Background: the breaker and terminals of a transformer tower face its rear opening. This part holds their two rails.

Requirements, in mm (x from the case's centre, z from its floor):
1. Rails 35 × 7.5, 100 long, at z = 160 and 310, each held by M4 screws at x = ±37.5. Their backs lie 52 in front of the rear panel's inner face.
2. M4 screws come through the rear panel at x = ±40, z = 41.5 and 406.5. The panel is painted; the screws' toothed washers bear on bare seats.
3. One rail carries earth terminals; both must be bonded to the case.
4. Rails and devices weigh 0.6 kg; a 10 g shock makes that 60 N. A finger pushes the breaker's handle with 20 N.
5. Wires pass through 20 grommets at (x, z) = (-25, 235), (2, 235) and (20, 380), and a 14 one at (-30, 365). They are tied on the front side.
6. Cooling air must flow from front to rear.
7. The case is 127 wide inside.
8. 2000 a year.

The rails stand 52 mm off the panel that carries them, and the fixing screws lie beyond both rails. A hat section answers both: a web 348 mm high and 112 mm wide, two walls, and two feet turned outward with clinch nuts for the panel's screws. With 1.5 mm sheet the hat is 53.5 mm deep.

Earth bonding settles the material. Galvanised DX51D needs no paint, so rails and screws bear on bare metal. The feet lie on the rear panel's paint, so the four fixing screws carry the bond to the case.

The web is long and thin, and a push on the breaker's handle lands well away from the feet. A rib 3 mm deep along each edge, over 316 mm of flat top, stiffens it. The ribs stand at x = ±48, clear of the rail nuts.

Eighteen slots of 5 × 34 mm, in two rows, let the air through (about 2960 mm²). The breaker's case stands 2 mm behind the upper row, from z = 267.5 up, and masks about 600 mm² of it; the 7.5 mm left open beside each edge of the web adds about 5200 mm². Five bridges lanced toward the front take the cable ties. The part is punched, embossed, lanced and bent.

The model, in CadQuery:

```python
"""Terminal bracket.

x runs from the case's centre and z from its floor. The model's y runs to the rear from the web's front face;
REAR_Y, RAIL_FACE_Y, RAIL_BACK_Y and BRACKET_Y count from the tower's front.
"""

import cadquery as cq

DEPTH = 660
HEIGHT = 432
MID = HEIGHT / 2
SHEET = 1.5  # tray, panels and bracket
BEND_R = 1.2  # inside radius
FLANGE = 17  # lips and flanges, over the outside
SCREW_EDGE = 8.5  # from a wall's outer face to the screws in its foot, so that the nuts clear the bend
CLINCH_HOLE = 5.4
REAR_INSET = 3
REAR_Y = DEPTH - REAR_INSET
POWER_HOLE = 20  # for the grommets that pass the power and earth leads
SIGNAL_HOLE = 14  # for the grommet that passes the leads of the breaker's trip coil
VENT = (5, 34)
VENT_PITCH = (8, 38)
BREAKER_Z = 310
TERMINAL_Z = 160  # 84 free below the breaker for its links, and 62 above the glands for the installer's cores
WIRE_ROOM_Z = (TERMINAL_Z + BREAKER_Z) / 2
BRACKET_VENTS = [((0, z), 9, 1) for z in (82, 270)]
BREAKER_SHOULDER = 44
RAIL_H = 7.5
RAIL_SLOT_PITCH = 25
RAIL_FACE_Y = REAR_Y - SHEET - 0.5 - BREAKER_SHOULDER
RAIL_BACK_Y = RAIL_FACE_Y - RAIL_H
RAIL_SCREWS = [(x * 1.5 * RAIL_SLOT_PITCH, z) for z in (TERMINAL_Z, BREAKER_Z) for x in (-1, 1)]
BRACKET_Y = RAIL_BACK_Y - SHEET
BRACKET_DEPTH = REAR_Y - SHEET - BRACKET_Y
BRACKET_W = 112
BRACKET_LOW = 50
BRACKET_HIGH = 398
BRACKET_Z = (BRACKET_LOW + BRACKET_HIGH) / 2
BRACKET_RIB = (316, 3, 3)  # flat top and depth of the rib along each edge
BRACKET_RIB_R = 1
BRACKET_RIBS = (-48, 48)
BRACKET_SCREWS = [(x, z) for z in (BRACKET_LOW - SCREW_EDGE, BRACKET_HIGH + SCREW_EDGE) for x in (-40, 40)]
LEAD_RUN = 107  # from half height: the windings' leads level off here in one easy bend from their sleeves
SECONDARY_PASS = (0, MID - LEAD_RUN)
OUTPUT_PASS = (-25, WIRE_ROOM_Z)  # x and z of the grommets in the bracket
EARTH_PASS = (2, WIRE_ROOM_Z)
BREAKER_PASS = (20, 380)
COIL_PASS = (-30, 365)
BRACKET_PASSES = [OUTPUT_PASS, EARTH_PASS, BREAKER_PASS]
ANCHOR = (22, 8, 4)  # length, width and height of a lanced bridge: it takes ties to 4.8 wide, and a pair lies on it inside its cut edges
POWER_TURN = 45  # from a grommet to the first tie: room for a power wire to turn onto the sheet
SIGNAL_TURN = 27  # the same for thin wires
BRACKET_ANCHORS = {  # these stand to the front
    "output foot": (OUTPUT_PASS[0], SECONDARY_PASS[1] + 31),
    "output head": (OUTPUT_PASS[0], OUTPUT_PASS[1] - POWER_TURN),
    "earths": (EARTH_PASS[0] + 12, EARTH_PASS[1] - POWER_TURN),  # on their way to the studs
    "feed": (BREAKER_PASS[0], BREAKER_PASS[1] - POWER_TURN),
    "trip coil": (COIL_PASS[0], COIL_PASS[1] - SIGNAL_TURN),
}


def fillet_folds(body, corners, r):
    """Rounds the edges along x that pass through the corners, given in y and z."""
    edges = [body.edges(cq.selectors.NearestToPointSelector((0, y, z))).val() for y, z in corners]
    return body.newObject(edges).fillet(r)


feet = BRACKET_DEPTH
front_side = [(feet - SHEET, BRACKET_LOW), (0, BRACKET_LOW), (0, BRACKET_HIGH), (feet - SHEET, BRACKET_HIGH)]
rear_side = [(feet, BRACKET_LOW + SHEET), (SHEET, BRACKET_LOW + SHEET),
             (SHEET, BRACKET_HIGH - SHEET), (feet, BRACKET_HIGH - SHEET)]
low_end = BRACKET_LOW - FLANGE + SHEET
high_end = BRACKET_HIGH + FLANGE - SHEET
bracket = (
    cq.Workplane("YZ")
    .polyline([(feet - SHEET, low_end), *front_side, (feet - SHEET, high_end),
               (feet, high_end), *rear_side[::-1], (feet, low_end)])
    .close()
    .extrude(BRACKET_W / 2, both=True)
)
bracket = fillet_folds(bracket, [rear_side[0], front_side[1], front_side[2], rear_side[3]], BEND_R + SHEET)
bracket = fillet_folds(bracket, [front_side[0], rear_side[1], rear_side[2], front_side[3]], BEND_R)

holes = (
    cq.Workplane("XZ")
    .pushPoints(RAIL_SCREWS + BRACKET_SCREWS)
    .circle(CLINCH_HOLE / 2)
    .pushPoints(BRACKET_PASSES)
    .circle(POWER_HOLE / 2)
    .pushPoints([COIL_PASS])
    .circle(SIGNAL_HOLE / 2)
    .extrude(-feet)
)
bracket = bracket.cut(holes)
for middle, columns, rows in BRACKET_VENTS:
    vents = (
        cq.Workplane("XZ")
        .center(*middle)
        .rarray(*VENT_PITCH, columns, rows)
        .slot2D(VENT[1], VENT[0], 90)
        .extrude(-feet)
    )
    bracket = bracket.cut(vents)

# embossed ribs
length, width, depth = BRACKET_RIB
rib_outline = (
    cq.Sketch()
    .rect(width + 2 * depth, length + 2 * depth)
    .vertices()
    .fillet(BRACKET_RIB_R + depth)
)
rib = cq.Workplane("XZ").placeSketch(rib_outline).extrude(depth, taper=45)
for x in BRACKET_RIBS:
    bracket = bracket.union(rib.translate((x, 0, BRACKET_Z))).cut(rib.translate((x, SHEET, BRACKET_Z)))

# bridges for cable ties
length, width, height = ANCHOR
bridge = (
    cq.Workplane("YZ")
    .polyline([(0, -length / 2), (-height, height - length / 2), (-height, length / 2 - height), (0, length / 2)])
    .close()
    .extrude(width / 2, both=True)
)
for x, z in BRACKET_ANCHORS.values():
    bracket = bracket.union(bridge.translate((x, 0, z))).cut(bridge.translate((x, SHEET, z)))

result = bracket
```
